This is the outer body of a robotic mower, which floats 14 mm each way on rubber posts so that bumps can be sensed. Datum: the ground under the middle of the drive axle. The posts' caps seat at ±129 mm, 370 ahead, 245.5 high, and at ±156, 24 behind, 254 high. Two stop horns stand on the centre line, 82 and 230 ahead, up to 279 high; they are 22 mm across at the top and 23 mm at 272 high. Sensors at ±62, 175 ahead, read two 10 x 3 mm magnets 259 high. The drive wheels are 216 mm across and reach 236 mm out. Also on the centre line are an antenna hood, 320 ahead, 62 mm wide and 50 long up to 258 high and 48 x 44 mm from there up to 273, and a console, 92 mm wide, from 26 ahead to 68 behind and 268 high; only its keypad and stop key rise above that, to 282 high, within 73 mm of width and from 15 ahead to 65 behind. A charging tongue, 84 x 18 mm at its root, enters the nose 227 mm high; its port there is 128 x 39 mm, centred 230 high. A bumper screws on at ±50 and ±158 (477 ahead, 152 high) and ±234 (421 ahead, 96 high), and passes on 200 N. Two coloured covers, 2.5 mm thick, go on top, the front one flush and the rear one standing proud. Screws from below hold them by bosses, the front one at ±58 (125 ahead, 274 high) and ±143 (428 ahead, 214 high), the rear one at ±92 (42 ahead, 269 high) and ±88 (56 behind, 267 high). Owners lift it at the tail. Sun and rain; 8,000 a year.

ASA keeps its colour outdoors without paint, and one moulding with walls of 3 to 3.5 mm spans the whole body. The crown is sunk 2.8 mm under the front cover, so that the cover ends flush. At the front posts a 3 mm floor and the cover are clamped together; at the rear the shell's floor is 5.5 mm, so all four posts clamp the same thickness.

Under the crown, two rings of 51 mm bore surround the horns and leave 14 mm all round: the float ends there, not against a wheel or the console. The bumper's bosses are moulded in, and the two low ones are ribbed to the side wall because they take a knock in line. Wheel arches and the hand room at the tail are open downward, so the core forms them. Only the port's window in the nose needs a slide.

CAD program (build123d, mm):

```python
"""Body shell. The nose points to -y; the drive axle lies over the origin, and z = 0 is 10 mm under the ground."""

import functools
import math
from build123d import *

WALL = 3
COVER_WALL, SHELL_WALL = 2.5, 3.5
DRAFT = 1
SEAM = 0.5  # gap between pieces of the skin
BOSS_D, PILOT_D, CLEAR_D, PILOT_DEEP = 7.6, 2.8, 4, 11.5  # for the 3.5 mm thread-forming screw
SKIN_LINES = (1, 4, 3, 1, 1.3, 7, 3, 1.2, 1.6, 9, 1)  # crispness of the lines along the body
SKIN = (
    (1, ((0, -497, 155), (30, -497, 155), (43, -497, 155), (58, -497, 154), (68, -497, 150), (73, -498, 140), (75, -498, 129), (77, -499, 118), (78, -500, 107), (79, -500, 95), (82, -506, 0))),
    (1, ((0, -464, 194), (45, -464, 194), (62, -465, 193), (80, -472, 187), (92, -485, 173), (98, -496, 158), (101, -501, 143), (103, -505, 128), (104, -509, 116), (105, -513, 103), (108, -519, 0))),
    (2, ((0, -444, 212), (60, -444, 212), (80, -446, 212), (106, -455, 211), (130, -472, 200), (141, -486, 181), (148, -495, 158), (152, -499, 134), (154, -501, 119), (160, -510, 110), (163, -514, 0))),
    (1.5, ((0, -434, 276), (74, -430, 272), (94, -427, 268), (123, -427, 254), (159, -450, 224), (180, -464, 197), (195, -473, 165), (200, -476, 139), (203, -477, 123), (230, -485, 117), (235, -489, 0))),
    (1, ((0, -390, 283), (116, -392, 268), (132, -392, 263), (149, -395, 252), (172, -401, 233), (192, -408, 203), (207, -415, 169), (210, -419, 149), (213, -421, 134), (249, -437, 124), (252, -439, 0))),
    (2, ((0, -340, 295), (133, -346, 263), (142, -340, 264), (156, -342, 258), (174, -346, 243), (192, -351, 214), (206, -355, 174), (209, -357, 152), (212, -359, 134), (251, -373, 129), (254, -373, 0))),
    (3, ((0, -295, 302), (97, -299, 277), (106, -291, 283), (135, -290, 277), (168, -302, 256), (192, -322, 218), (205, -322, 171), (209, -318, 131), (212, -313, 108), (253, -325, 86), (256, -325, 0))),
    (3, ((0, -266, 304), (80, -266, 283), (89, -264, 289), (127, -266, 283), (148, -272, 268), (158, -288, 167), (194, -295, 164), (203, -294, 129), (210, -290, 105), (254, -298, 87), (257, -298, 0))),
    (1, ((0, -200, 303), (80, -200, 290), (89, -200, 294), (122, -200, 287), (144, -200, 273), (156, -205, 176), (196, -210, 176), (205, -220, 139), (211, -225, 107), (256, -230, 92), (259, -230, 0))),
    (3, ((0, -135, 307), (80, -135, 295), (89, -135, 298), (117, -134, 290), (138, -132, 276), (155, -116, 191), (200, -130, 190), (208, -149, 149), (214, -170, 112), (259, -170, 98), (262, -170, 0))),
    (3.5, ((0, -85, 305), (80, -85, 295), (89, -85, 297), (112, -85, 289), (131, -88, 278), (146, -88, 263), (220, -90, 260), (251, -122, 227), (254, -148, 124), (262, -130, 96), (264, -130, 0))),
    (2, ((0, -30, 296), (78, -30, 291), (88, -30, 292), (110, -30, 287), (127, -30, 278), (139, -30, 267), (216, -34, 264), (244, -48, 251), (256, -54, 238), (265, -54, 222), (268, -54, 0))),
    (1, ((0, 45, 293), (74, 45, 289), (85, 45, 290), (108, 45, 287), (125, 45, 279), (136, 45, 269), (210, 42, 267), (238, 46, 259), (253, 48, 249), (264, 50, 238), (267, 50, 0))),
    (1.5, ((0, 100, 291), (65, 98, 288), (78, 97, 287), (100, 95, 284), (118, 95, 277), (129, 100, 269), (190, 98, 268), (216, 103, 257), (233, 107, 243), (243, 110, 226), (246, 113, 0))),
    (1, ((0, 126, 284), (58, 125, 283), (72, 124, 281), (92, 123, 277), (108, 124, 269), (122, 127, 258), (163, 127, 255), (181, 129, 244), (192, 131, 229), (198, 133, 212), (200, 138, 0))),
    (1, ((0, 134, 262), (50, 134, 261), (64, 134, 259), (82, 134, 255), (98, 135, 247), (110, 135, 238), (133, 135, 233), (144, 135, 223), (151, 136, 212), (155, 136, 198), (158, 142, 0))),
)
NOSE_FACE, TAIL_FACE = (-506, 0.06), (142, -0.03)  # the flat ends: y at the floor, and lean
SILL_SIDE = ((-560, -30), (-560, 50), (-411, 51), (-97, 58, 12), (-80, 130), (-54, 194, 28), (64, 212, 24), (73, 93, 5), (160, 48), (160, -30))  # lower edge and wheel arch
BUMPER_TOP = 162
BUMPER_SIDE = ((-560, -30), (-560, BUMPER_TOP), (-464, BUMPER_TOP, 12), (-443, 122), (-375, -30))
BUMPER_SCREWS = ((50, -477), (158, -477))
BUMPER_TAB = (234, -421)
TAB_Z = 106
TAB_PILOT_DEEP = 18
TAIL_GAP_HALF = ((98, -30), (78, 272, 18))  # hand room under the carrying handle
PORT_WINDOW_HALF = ((96, 213, 18), (82, 266, 18))
WELL_HALF, WELL_RIM_Z = ((43, -368, 15), (48, -270, 20)), 290
WELL_FOOT = Plane((0, -320, 273), (1, 0, 0), (0, -0.12, 1))
SCOOP_SIDE = ((-254, 219, 6), (-152, 238, 10), (-146, 320), (-262, 320))  # its back wall stands upright
SCOOP_BACK = Plane((143, 0, 0), (0, 1, 0), (1, 0, 0.03))
FRONT_COVER_HALF = ((73, -231, 30), (78, -350, 80), (104, -420, 60), (170, -498), (240, -498), (240, -190), (108, -97, 50), (40, -89, 200))
FRONT_COVER_SIDE = ((-520, 200), (-400, 207, 200), (-312, 219, 8), (-294, 249, 14), (-140, 264, 14), (-100, 286), (-60, 286), (-60, 330), (-520, 330))
FRONT_COVER_SCREWS = ((58, -125, 284), (143, -428, 224))  # x, y, foot of the boss
REAR_COVER_SCREWS = ((92, -42, 279), (88, 56, 277))
CONSOLE_WINDOW_HALF = ((60, -30, 20), (60, 88, 28))
FENDER_FIELD = ((152, -78, 4), (210, -78, 16), (188, 88, 24), (143, 92, 4), (144, -30, 100))
FRONT_POST, REAR_POST = (129, -370, 255.5), (156, 24, 264)  # x, y, seat of the cap
FRONT_POCKET, REAR_POCKET = ((-15, -16, 9), (70, -19), (70, 19), (-15, 16, 9)), ((-21, -23, 18), (23, -23, 20), (23, 32, 20), (-21, 32, 18))
CAP_D = 19
POST_FLOOR = COVER_WALL + WALL
HORNS = ((0, -230), (0, -82))
HORN_D = 22
HORN_RING_Z = 282
FLOAT = 14
MAGNET_AT, MAGNET_Z = (62, -175), 269  # bump magnets
CUT, KEEP, ASIDE = Mode.SUBTRACT, Mode.INTERSECT, Mode.PRIVATE
FRONT, SIDE = Plane.XZ, Plane.YZ  # a height over FRONT is -y, over SIDE it is x


def mirrored(half):
    """The corners of a half outline, and those across x = 0."""
    return [*half, *((-x, *rest) for x, *rest in reversed(half))]


def pairs(spots):
    """Each place, and its twin across x = 0."""
    return [(side * x, *rest) for x, *rest in spots for side in (1, -1)]


def oblong(width, length, radius=0, x=0, y=0):
    return [(x + i * width / 2, y + j * length / 2, radius) for i, j in ((-1, -1), (1, -1), (1, 1), (-1, 1))]


def legs(points, k):
    """The directions into and out of the corner k."""
    return (points[k] - points[k - 1]).normalized(), (points[(k + 1) % len(points)] - points[k]).normalized()


def grown(corners, grow):
    """The corners moved outward by grow, as (u, v, radius)."""
    points = [Vector(*c[:2]) for c in corners]
    sense = math.copysign(1, sum(p.cross(q).Z for p, q in zip(points, points[1:] + points[:1])))
    moved = []
    for k, corner in enumerate(corners):
        into, out = legs(points, k)
        tip = points[k] + (into + out).cross(Vector(0, 0, sense)) * (grow / (1 + into.dot(out)))
        rounded = len(corner) > 2 and corner[2]
        moved.append((tip.X, tip.Y, max(corner[2] + grow * math.copysign(1, sense * into.cross(out).Z), 0.3) if rounded else 0))
    return moved


def outline(corners, plane=Plane.XY, grow=0):
    """A sketch through the corners, rounded by their radii and moved outward by grow."""
    corners = grown(corners, grow)
    points = [Vector(u, v) for u, v, _ in corners]
    bends = []
    for k, (tip, (_, _, radius)) in enumerate(zip(points, corners)):
        into, out = legs(points, k)
        half = math.radians(into.get_angle(out)) / 2
        bends.append((tip - into * radius * math.tan(half), tip + (out - into).normalized() * radius * (1 / math.cos(half) - 1), tip + out * radius * math.tan(half)) if radius else (tip,))
    edges = []
    for bend, following in zip(bends, bends[1:] + bends[:1]):
        if len(bend) > 1:
            edges.append(Edge.make_three_point_arc(*bend))
        edges.append(Edge.make_line(bend[-1], following[0]))
    return plane * Face(Wire(edges))


def drafted(corners, start, end, grow=0, draft=DRAFT, plane=Plane.XY, mode=Mode.ADD):
    """The outline, extruded from start to end; it narrows on the way by the draft angle."""
    sketch = outline(corners, plane.offset(start), grow)
    if not draft:
        return extrude(sketch, end - start, dir=plane.z_dir, mode=mode)
    return loft([sketch, outline(corners, plane.offset(end), grow - abs(end - start) * math.tan(math.radians(draft)))], ruled=True, mode=mode)


def rounds(spots, start, end, d, draft=0, plane=Plane.XY, mode=Mode.ADD):
    """A boss or a hole at each spot, d across at start and narrowing toward end."""
    way, length = plane.z_dir * math.copysign(1, end - start), abs(end - start)
    seats = [Plane(plane.from_local_coords((u, v, start)), plane.x_dir, way) for u, v, *_ in spots]
    tip = d / 2 - length * math.tan(math.radians(draft))
    return add([Solid.make_cone(d / 2, tip, length, seat) if draft else Solid.make_cylinder(d / 2, length, seat) for seat in seats], mode=mode)


def rib(a, b, root, tip, thick=2.2, mode=Mode.ADD):
    """A rib from a to b in plan, thick at the height root and drafted toward the height tip."""
    a, b = Vector(a), Vector(b)
    return drafted(oblong((b - a).length, thick), root, tip, draft=0.6, plane=Plane((a + b) / 2, b - a, (0, 0, 1)), mode=mode)


def tubes(spots, start, end, bore, outside, draft=DRAFT):
    """A ring wall at each spot, to be added or cut; it thickens from start to end."""
    return rounds(spots, start, end, outside, -draft, mode=ASIDE) - rounds(spots, start, end, bore, draft, mode=ASIDE)


def net_of(stations, inset):
    """Both sides of a skin's net, moved inward by inset."""
    net = [[Vector(p) for p in mirrored(half[1:])[len(half) - 1:] + list(half)] for _, half in stations]
    normals = [[(b[j + 1] - a[j]).cross(b[j] - a[j + 1]).normalized() for j in range(len(a) - 1)] for a, b in zip(net, net[1:])]
    for i, row in enumerate(net):
        for j, point in enumerate(row):
            near = [n for strip in normals[max(i - 1, 0):i + 1] for n in strip[max(j - 1, 0):j + 1]]
            total = sum(near, Vector())
            row[j] = point - total * (inset * len(near) / total.dot(total))
    return net


def conics(points, crispness):
    """A conic round each inner point, from the middle of one leg to the middle of the next: (poles, weights)."""
    joints = [points[0], *((a + b) / 2 for a, b in zip(points[1:-2], points[2:-1])), points[-1]]
    return [([joints[k], points[k + 1], joints[k + 1]], [1, crispness[k + 1], 1]) for k in range(len(points) - 2)]


def surface(net, stations, lines):
    """The conic patches over a net, and their four borders: first station, last station, one side, the other."""
    along, across = [c for c, _ in stations], lines[:0:-1] + lines
    patches = []
    for strip in zip(*(conics(row, across) for row in net)):
        for trio in zip(*(conics([poles[k] for poles, _ in strip], along) for k in range(3))):
            patches.append(Face.make_bezier_surface([poles for poles, _ in trio], [[u * v for v in trio[0][1]] for u in strip[0][1]]))
    borders = [conics(net[k], across) for k in (0, -1)] + [conics([row[k] for row in net], along) for k in (0, -1)]
    return patches, [[Edge.make_bezier(*poles, weights=weights) for poles, weights in border] for border in borders]


@functools.cache
def skin(inset=0):
    """The mower's whole outer body as one solid, or what lies inset under it."""
    net = net_of(SKIN, inset)
    for row in net:
        row[0].Z = row[-1].Z = -10 - inset
    for row, (y, lean), way in ((net[0], NOSE_FACE, 1), (net[-1], TAIL_FACE, -1)):
        for point in row:
            point.Y = y + way * inset + lean * point.Z
    patches, (nose, tail, right, left) = surface(net, SKIN, SKIN_LINES)
    sills = [Edge.make_line(row[0], row[-1]) for row in (net[0], net[-1])]
    return Solid(Shell(patches + [Face(Wire(edges)) for edges in (nose + sills[:1], tail + sills[1:], right + left + sills)]))


RECESS = COVER_WALL + 0.3  # the front cover lies flush in the shell


def front_field(grow=0):
    """All that the front cover takes of the skin."""
    with BuildPart() as field:
        drafted(mirrored(FRONT_COVER_HALF), 185, 320, grow - 1.5, -DRAFT)
        drafted(FRONT_COVER_SIDE, -260, 260, grow, 0, SIDE, KEEP)
    return field.part


def post_pockets(post, corners, turn, sunk=0, grow=0):
    """Cuts the flat-bottomed pocket round a pair of post caps."""
    for side in (1, -1):
        seat = Plane((side * post[0], post[1], post[2]), (side * math.cos(math.radians(turn)), math.sin(math.radians(turn)), 0), (0, 0, 1))
        drafted([(u, side * v, *r) for u, v, *r in corners], -sunk, 32, grow, -14, seat, CUT)


def scoops(grow=0):
    """Cuts the scoop under each side of the front cover."""
    scoop = drafted(SCOOP_SIDE, -grow, 25, grow / 2, -40, SCOOP_BACK, ASIDE)
    add([scoop, scoop.mirror(SIDE)], mode=CUT)


def sensor_well(grow=0, lower=0):
    """Cuts the funnel round the antenna."""
    funnel = drafted(mirrored(WELL_HALF), WELL_RIM_Z + 15, 255, grow + 4, 15, mode=ASIDE)
    add(funnel.split(WELL_FOOT.offset(-lower)), mode=CUT)


def port_window():
    return drafted(mirrored(PORT_WINDOW_HALF), 398, 600, -1, -DRAFT, FRONT, ASIDE)


def shell_outside():
    with BuildPart() as outside:
        add(skin())
        add(front_field(SEAM) - skin(RECESS), mode=CUT)
        scoops()
        sensor_well(lower=1)
        add([drafted(corners, 245, 280, draft=-3, mode=ASIDE) - skin(0.6) for corners in (FENDER_FIELD, mirrored(FENDER_FIELD)[5:])], mode=CUT)
        post_pockets(FRONT_POST, FRONT_POCKET, -50, COVER_WALL, 2.2)
        post_pockets(REAR_POST, REAR_POCKET, 0)
        for x, y, foot in FRONT_COVER_SCREWS + REAR_COVER_SCREWS:  # cups for the covers' bosses
            rounds(pairs([(x, y)]), foot, foot + 45, BOSS_D + 1.2, -DRAFT, mode=CUT)
        drafted(mirrored(CONSOLE_WINDOW_HALF), 280, 310, COVER_WALL + 2, -3, mode=CUT)
    return outside.part


def shell_room():
    with BuildPart() as room:
        add(skin(SHELL_WALL))
        add(front_field(SEAM + WALL) - skin(RECESS + WALL), mode=CUT)
        scoops(WALL)
        sensor_well(WALL)
        post_pockets(FRONT_POST, FRONT_POCKET, -50, COVER_WALL + WALL, 4.5)
        post_pockets(REAR_POST, REAR_POCKET, 0, WALL, 2.3)
        for x, y, foot in FRONT_COVER_SCREWS + REAR_COVER_SCREWS:
            rounds(pairs([(x, y)]), foot - WALL, foot + 45, BOSS_D + 6, -DRAFT, mode=CUT)
            rounds(pairs([(x, y)]), foot - WALL - 1, foot + 1, CLEAR_D)
        rounds(pairs([REAR_POST]), REAR_POST[2] - POST_FLOOR, REAR_POST[2] - 1, CAP_D - 1, -DRAFT, mode=CUT)
        for x, y, seat in (FRONT_POST, REAR_POST):
            rounds(pairs([(x, y)]), seat - POST_FLOOR - 1, seat + 1, 6.4)
        add(tubes(HORNS, HORN_RING_Z, 310, HORN_D + 2 * FLOAT + 1, HORN_D + 2 * FLOAT + 6, 0.6), mode=CUT)
        rounds(pairs([BUMPER_TAB]), TAB_Z, 135, BOSS_D, -0.6, mode=CUT)
        for x, y in pairs([BUMPER_TAB]):  # two ribs tie each of these bosses to the side wall
            for aft in (0, 20):
                rib((x, y), (x + math.copysign(18, x), y + aft), 135, TAB_Z + 1, 2.6, CUT)
        rounds(pairs([BUMPER_TAB]), TAB_Z - 1, TAB_Z + TAB_PILOT_DEEP, PILOT_D + 0.1, 0.6)
        drafted(SILL_SIDE, -300, 300, draft=0, plane=SIDE)
        drafted(BUMPER_SIDE, -301, 301, SEAM, 0, SIDE)
        drafted(mirrored(TAIL_GAP_HALF), -100, -170, draft=0, plane=FRONT)
        rounds(pairs(BUMPER_SCREWS), BUMPER_TOP, 205, BOSS_D, -0.6, mode=CUT)
        for spot, deep in zip(BUMPER_SCREWS, (PILOT_DEEP, PILOT_DEEP + 5)):
            rounds(pairs([spot]), BUMPER_TOP - 1, BUMPER_TOP + deep, PILOT_D + 0.1, 0.6)
        rounds(pairs([MAGNET_AT]), MAGNET_Z, 305, 14, -DRAFT, mode=CUT)
        rounds(pairs([MAGNET_AT]), MAGNET_Z - 1, MAGNET_Z + 3, 10.2)
        rounds(pairs([MAGNET_AT]), MAGNET_Z, 288, 8.6, 0.6)
    return room.part


with BuildPart() as shell:
    add(shell_outside())
    add(shell_room(), mode=CUT)
    add(port_window(), mode=CUT)

result = shell.part
```
